Two of these walls close the long sides of a robot's box, so 20 a year are needed, and one shape should serve left and right. Each stands between a front and a rear wall 274 mm apart, on a floor that rises 7° to the rear. From the upper front corner, the floor is 78.5 mm down at the front and 44.9 mm down at the rear. A flat lid lies 4 mm above that corner and parallel to the 274 mm; it rests on a 4 mm felt pad that covers the first 15 mm of this wall's top, and air must leave beneath the lid behind the pad. Screws come through the front wall 10, 40 and 70 mm down, through the rear wall 8 and 34 mm down, and through the floor 87, 170 and 253 mm along the lower edge from its front end, with 2.5 mm pins at 47 and 212 mm.

Every fixing enters an edge, so the wall needs thickness more than strength. At 8 mm, plywood leaves over 3 mm beside each 1.7 mm pilot hole. The wedge is routed in one pass round the outline, and the edges are then drilled.

All edge holes lie in the middle of the thickness and the outline has no handed feature, so the same piece fits both sides.

The top is level for 15 mm, where the pad sits, and then climbs 2 mm to the rear. That leaves a gap under the lid that narrows from 4 to 2 mm, which lets warm air out along the whole side.

The pilots are 18 mm deep for 25 mm screws that pass through 8 mm of the neighbouring panel. The pin holes are 2.8 mm for 2.5 mm pins, so the wall drops on to them and the screws pull it tight.

The part in build123d (millimetres):

```python
"""Side panel."""

from math import radians, tan
from build123d import *

PLY = 8
BOX_WIDTH, BOX_LENGTH = 180, 290
WEDGE = 7
FRONT_Y, FLOOR_Z = -80, -91.5
FRONT_GAP, REAR_GAP = 4, 2
REAR_Y = FRONT_Y + BOX_LENGTH
FRONT_TOP, REAR_TOP = -PLY - FRONT_GAP, -PLY - REAR_GAP
WALL_X = (BOX_WIDTH - PLY) / 2
PAD_LENGTH = 23
FRONT_SCREW_Z = (-22, -52, -82)
REAR_SCREW_Z = (-20, -46)
SIDE_SCREW_Y, END_SCREW_X, END_SCREW_Y = (95, 178, 261), 40, (5, 288.6)
DOWEL_LENGTH = 12
DOWEL_SUNK = 5.5
DOWEL_HOLES = (2.4, 2.8)
SIDE_DOWEL_Y, END_DOWEL_X = (55, 220), 65
DISPLAY_X, DISPLAY_Z = 23, (-33, -68)
DISPLAY_HOLES = (38, 20)
HINGE_X = 66
HINGE_LEAF = 1.5
HINGE_KNUCKLE = 2.5
HINGE_SCREW_PITCH, BOX_LEAF_HOLE, LID_LEAF_HOLE = 18, 8, 23
LID_AXIS = (0, REAR_Y + HINGE_KNUCKLE, REAR_TOP)
STAY_X = -76
STAY_LID_Y = 95
STAY_FLOOR_Y = 185
EYE_THREAD = (3, 6.5)
EYE_PILOT = 2
WOOD_PILOT = 1.7
BOX_SCREW, LONG_SCREW, SHORT_SCREW, HINGE_SCREW = 25, 13, 10, 8
THICK_TAB, THIN_TAB = 6, 4
BOARD_PILOT = 1.5
BOARD_SCREW = 13
DISPLAY_SCREW = 6.5
FOOT_X = 74
FOOT_Y = 36
FOOT_HINGE_HOLES = ((-6, -14), (6, -14), (0, 52))
SUPPORT_POSTS = 58
PEG_HEIGHT = 3
PEG_HOLE = 4.4
PEGS = ((-14, -34), (-14, 34))
SPLINE_TOP = 44
HORN_HEIGHT = 5.5
HORN_SOCKET = 3.5
HORN_Z = SPLINE_TOP - HORN_SOCKET
HORN_FACE = HORN_Z + HORN_HEIGHT
COVER_Y = 68
BRACKET_SCREW_X, BRACKET_SCREW_Y = 38, (-10, 12, 34)
LINK_X = 2.3
LINK_PLAY = 0.3
CRANK_Y = 129
LEVER_SERVO_X = LINK_X - LINK_PLAY - HORN_FACE
HOLDER_SCREWS = ((-5.5, -6), (-5.5, 34), (33.5, 43))
PCB = 1.6
SPACER = 5
COMPUTER_AT = (-8, 168)
COMPUTER_SIZE = (88, 56, 24.5)
STRAP_WALL, STRAP_GRIP, STRAP_SCREW_X = 3, 6, 36
BOARD_AT = (58, 165)
BOARD_HOLES = (36, 92)
CONVERTER_AT = ((-8, 232), (-28, 262))
CONVERTER_HOLES = (48, 17)
SERVO_DRIVER_AT = (-65, 140)
SERVO_DRIVER_HOLES = (56, 19)
SOCKET_X = 28
SOCKET_Z = -34
SOCKET_SCREWS = 32
HIGH = (Align.CENTER, Align.CENTER, Align.MAX)
SIDES = (-1, 1)


def floor_z(y):
    """Height of the floor's inner face from the lid's upper face; y runs to the rear from a line 80 mm behind the front wall's outer face."""
    return FLOOR_Z + (y - FRONT_Y) * tan(radians(WEDGE))


def corners(size, at=(0, 0)):
    return [(at[0] + i * size[0] / 2, at[1] + j * size[1] / 2) for i in SIDES for j in SIDES]


def drill(places, d, depth):
    """Holes that go in along -z of each place."""
    with Locations(*places):
        Cylinder(d / 2, depth, align=HIGH, mode=Mode.SUBTRACT)


UNDER = Rot(180, 0, 0)
TO_FRONT = Rot(90, 0, 0)
TO_REAR = Rot(-90, 0, 0)
IN_BASE = Pos(0, FRONT_Y, FLOOR_Z) * Rot(WEDGE, 0, 0)
IN_FRONT = Pos(0, FRONT_Y + PLY, FRONT_TOP) * TO_FRONT
IN_REAR = Plane((0, REAR_Y - PLY, REAR_TOP), x_dir=(-1, 0, 0), z_dir=(0, 1, 0)).location
IN_SIDE = [Pos(i * WALL_X - PLY / 2, FRONT_Y + PLY, FRONT_TOP) * Plane.YZ.location for i in SIDES]
IN_BOTTOM = IN_BASE * Pos(0, 0, -PLY)
IN_LID = Pos(0, 0, -PLY)
IN_BRACKET = Pos(0, COVER_Y, 0)
IN_HOLDER = Pos(LEVER_SERVO_X, CRANK_Y, 0)
IN_FOOT_HINGE = [IN_BOTTOM * Pos(i * FOOT_X, FOOT_Y, 0) for i in SIDES]
IN_DISPLAY = [Pos(DISPLAY_X, FRONT_Y + PLY, z) * TO_FRONT for z in DISPLAY_Z]
IN_OUTER_HOLDER = Pos(SOCKET_X, REAR_Y, SOCKET_Z) * TO_REAR
IN_INNER_HOLDER = Pos(SOCKET_X, REAR_Y - PLY, SOCKET_Z) * TO_FRONT * Rot(0, 0, 90)
IN_STRAP = [IN_BASE * Pos(*COMPUTER_AT) * Rot(0, 0, turn) * Pos(0, -COMPUTER_SIZE[0] / 2, 0) for turn in (0, 180)]
IN_BOARD = IN_BASE * Pos(*BOARD_AT, SPACER)
IN_CONVERTER = [IN_BASE * Pos(*at, SPACER) for at in CONVERTER_AT]
IN_SERVO_DRIVER = IN_BASE * Pos(*SERVO_DRIVER_AT, SPACER) * Rot(0, 0, -90)
IN_HINGE = [Pos(i * HINGE_X, *LID_AXIS[1:]) for i in SIDES]
IN_EYE = [IN_BASE * Pos(STAY_X, STAY_FLOOR_Y), IN_LID * Pos(STAY_X, STAY_LID_Y) * UNDER]
FRONT_SCREWS = [Pos(i * WALL_X, FRONT_Y, z) * TO_FRONT for i in SIDES for z in FRONT_SCREW_Z]
REAR_SCREWS = [Pos(i * WALL_X, REAR_Y, z) * TO_REAR for i in SIDES for z in REAR_SCREW_Z]
SIDE_SCREWS = [IN_BOTTOM * Pos(i * WALL_X, y) * UNDER for i in SIDES for y in SIDE_SCREW_Y]
END_SCREWS = [IN_BOTTOM * Pos(i * END_SCREW_X, y) * UNDER for y in END_SCREW_Y for i in SIDES]
SIDE_DOWELS = [IN_BASE * Pos(i * WALL_X, y, -DOWEL_SUNK) for i in SIDES for y in SIDE_DOWEL_Y]
END_DOWELS = [IN_BASE * Pos(i * END_DOWEL_X, y, -DOWEL_SUNK) for y in END_SCREW_Y for i in SIDES]
FOOT_HINGE_SCREWS = [place * Pos(x, y, -THIN_TAB) * UNDER for place in IN_FOOT_HINGE for x, y in FOOT_HINGE_HOLES]
SOCKET_HOLDER_SCREWS = [place * Pos(i * SOCKET_SCREWS / 2, 0, THIN_TAB) for place in (IN_OUTER_HOLDER, IN_INNER_HOLDER) for i in SIDES]
STRAP_SCREWS = [place * Pos(i * STRAP_SCREW_X, (STRAP_GRIP - STRAP_WALL) / 2, THIN_TAB) for place in IN_STRAP for i in SIDES]
SUPPORT_SCREWS = [Pos(x, y, -PLY - THICK_TAB) * UNDER for x, y in corners((SUPPORT_POSTS, SUPPORT_POSTS))]
BRACKET_SCREWS = [IN_BRACKET * Pos(i * BRACKET_SCREW_X, y, THICK_TAB) for i in SIDES for y in BRACKET_SCREW_Y]
SERVO_HOLDER_SCREWS = [IN_HOLDER * Pos(x, y, THIN_TAB) for x, y in HOLDER_SCREWS]
ON_BOX_LEAF = [Pos(i * HINGE_SCREW_PITCH / 2, HINGE_LEAF - HINGE_KNUCKLE, -BOX_LEAF_HOLE) * TO_REAR for i in SIDES]
ON_LID_LEAF = [Pos(i * HINGE_SCREW_PITCH / 2, -LID_LEAF_HOLE, REAR_GAP - HINGE_LEAF) * UNDER for i in SIDES]
BOX_HINGE_SCREWS, LID_HINGE_SCREWS = ([place * head for place in IN_HINGE for head in heads] for heads in (ON_BOX_LEAF, ON_LID_LEAF))
DISPLAY_SCREWS = [place * Pos(x, y, -PCB) * UNDER for place in IN_DISPLAY for x, y in corners(DISPLAY_HOLES)]
BOARD_SCREWS = [place * Pos(x, y, PCB) for place, holes in ((IN_BOARD, BOARD_HOLES), (IN_CONVERTER[0], CONVERTER_HOLES), (IN_CONVERTER[1], CONVERTER_HOLES), (IN_SERVO_DRIVER, SERVO_DRIVER_HOLES)) for x, y in corners(holes)]


def seen_from(panel, heads):
    return [panel.inverse() * head for head in heads]


def dowel_holes(panel, dowels):
    return seen_from(panel, [place * UNDER for place in dowels]), DOWEL_HOLES[1], DOWEL_LENGTH + 1, DOWEL_SUNK


def edge_screws(panel, heads):
    return seen_from(panel, heads), WOOD_PILOT, BOX_SCREW + 1, PLY


PILOTS = {
    "bottom": [(seen_from(IN_BOTTOM, FOOT_HINGE_SCREWS + STRAP_SCREWS), WOOD_PILOT, SHORT_SCREW, THIN_TAB), (seen_from(IN_BOTTOM, BOARD_SCREWS), BOARD_PILOT, BOARD_SCREW, SPACER + PCB),
               (seen_from(IN_BOTTOM, IN_EYE[:1]), EYE_PILOT, EYE_THREAD[1], 0), (seen_from(IN_BOTTOM, [place * Pos(0, 0, DOWEL_SUNK) for place in SIDE_DOWELS + END_DOWELS]), DOWEL_HOLES[0], DOWEL_SUNK, 0)],
    "front": [edge_screws(IN_FRONT, END_SCREWS[:2]), dowel_holes(IN_FRONT, END_DOWELS[:2]), (seen_from(IN_FRONT, DISPLAY_SCREWS), BOARD_PILOT, DISPLAY_SCREW, PCB)],
    "rear": [edge_screws(IN_REAR, END_SCREWS[2:]), dowel_holes(IN_REAR, END_DOWELS[2:]), (seen_from(IN_REAR, SOCKET_HOLDER_SCREWS), WOOD_PILOT, SHORT_SCREW, THIN_TAB), (seen_from(IN_REAR, BOX_HINGE_SCREWS), WOOD_PILOT, HINGE_SCREW, HINGE_LEAF)],
    "side": [edge_screws(IN_SIDE[0], FRONT_SCREWS[:3] + REAR_SCREWS[:2] + SIDE_SCREWS[:3]), dowel_holes(IN_SIDE[0], SIDE_DOWELS[:2])],
    "lid": [(seen_from(IN_LID, SUPPORT_SCREWS + BRACKET_SCREWS), WOOD_PILOT, LONG_SCREW, THICK_TAB), (seen_from(IN_LID, SERVO_HOLDER_SCREWS), WOOD_PILOT, SHORT_SCREW, THIN_TAB), (seen_from(IN_LID, LID_HINGE_SCREWS), WOOD_PILOT, HINGE_SCREW, HINGE_LEAF),
            (seen_from(IN_LID, IN_EYE[1:]), EYE_PILOT, EYE_THREAD[1], 0), ([Pos(at) * UNDER for at in PEGS], PEG_HOLE, PEG_HEIGHT + 0.5, 0)],
}
SIDE_LENGTH = BOX_LENGTH - 2 * PLY
SIDE_OUTLINE = [(0, 0), (0, floor_z(FRONT_Y + PLY) - FRONT_TOP), (SIDE_LENGTH, floor_z(REAR_Y - PLY) - FRONT_TOP), (SIDE_LENGTH, REAR_TOP - FRONT_TOP), (PAD_LENGTH - PLY, 0)]


def pilot_holes(panel):
    for heads, d, length, _ in PILOTS[panel]:
        drill(heads, d, length + 0.1)


with BuildPart() as panel:
    with BuildSketch():
        Polygon(*SIDE_OUTLINE, align=None)
    extrude(amount=PLY)
    pilot_holes("side")

result = panel.part
```
